We need the bearing boss of a rocker: a 20 mm steel plate, part of a weldment, that carries a drive wheel and a castor and swings 3 degrees each way on a fixed 40 mm pin.

All distances are from the plate's inner face, outward positive. The pin's shoulder is at -5.1 and the retaining washer's face at +95.1. The boss runs on two bought flanged bushes, one from each end: 40 bore, 44 outside, 26 long over a 2 mm flange of 53 diameter. The wheel's middle is at +93 and the castor's swivel at +81; the castor's wheels trail 24 behind the swivel, to any side.

The pin carries about 8 kN with a full load on the robot. As wheel and castor push up so far out, all of it and up to a third more comes on the outer bush. The two bush seats must be in line and square to the plate, after welding too. Dry floor dust. 50 a year.

Between the pin's shoulder and the washer lie 100.2 mm. Two flanges take 4, and I leave 0.1 at each end, so the boss is 96 long. It reaches from -3 to +93, which puts the outer bush close under the wheel's push. The bushes' middles lie at +9 and +81, and the castor's wheels can swing out to +105, so even with all the push there that bush sees 8 x 96 / 72 = 10.7 kN on 40 x 24 mm, about 11 MPa.

I turn it from S355 bar, which welds to the plate without trouble. The body is 64 in diameter, 10 mm of wall round the 44 mm bore, and it enters a cut hole in the plate. A hole cut through 20 mm plate does not square a long boss, so a collar of 74 x 6 bears on the plate's outer face and does that before welding.

Welding pulls the bore out of true. It is therefore turned undersize, and both seats are bored in one pass once the rocker is welded. 1 mm chamfers lead the bushes in.

CAD program (OpenSCAD, mm):

```openscad
// Pivot boss. Its collar squares it on the rocker plate; stock: what is left on the bore's diameter until it is welded.
// z points outward from the boss's inner end, which lies at -3 from the plate's inner face; ROCKER_Y, ROCKER_OUT and PIVOT_BOSS_Y count from the robot's middle.

$fn = 96;

LEAD = 1;  // lead-in chamfer
ROCKER_Y = 355;
ROCKER_T = 20;
ROCKER_OUT = ROCKER_Y + ROCKER_T;
PIN_D = 40;
PIVOT_BOSS_D = 64;
PIVOT_COLLAR = [74, 6];
PIVOT_BOSS_Y = [352, 448];
PIVOT_BUSH = [PIN_D, 44, 26, 53, 2];  // bush: bore, outside, length, flange, its thickness

stock = 0;

bore = PIVOT_BUSH[1] - stock;
lead = LEAD + stock / 2;
length = PIVOT_BOSS_Y[1] - PIVOT_BOSS_Y[0];
collar = PIVOT_COLLAR[0];
width = PIVOT_COLLAR[1];
face = ROCKER_OUT - PIVOT_BOSS_Y[0];

// Half the section of the boss, through points [radius, z].
module section() {
    polygon([
        [bore / 2, lead],
        [bore / 2 + lead, 0],
        [PIVOT_BOSS_D / 2 - LEAD / 2, 0],
        [PIVOT_BOSS_D / 2, LEAD / 2],
        [PIVOT_BOSS_D / 2, face],
        [collar / 2, face],
        [collar / 2, face + width],
        [PIVOT_BOSS_D / 2, face + width],
        [PIVOT_BOSS_D / 2, length - LEAD / 2],
        [PIVOT_BOSS_D / 2 - LEAD / 2, length],
        [bore / 2 + lead, length],
        [bore / 2, length - lead]
    ]);
}

rotate_extrude() section();
```
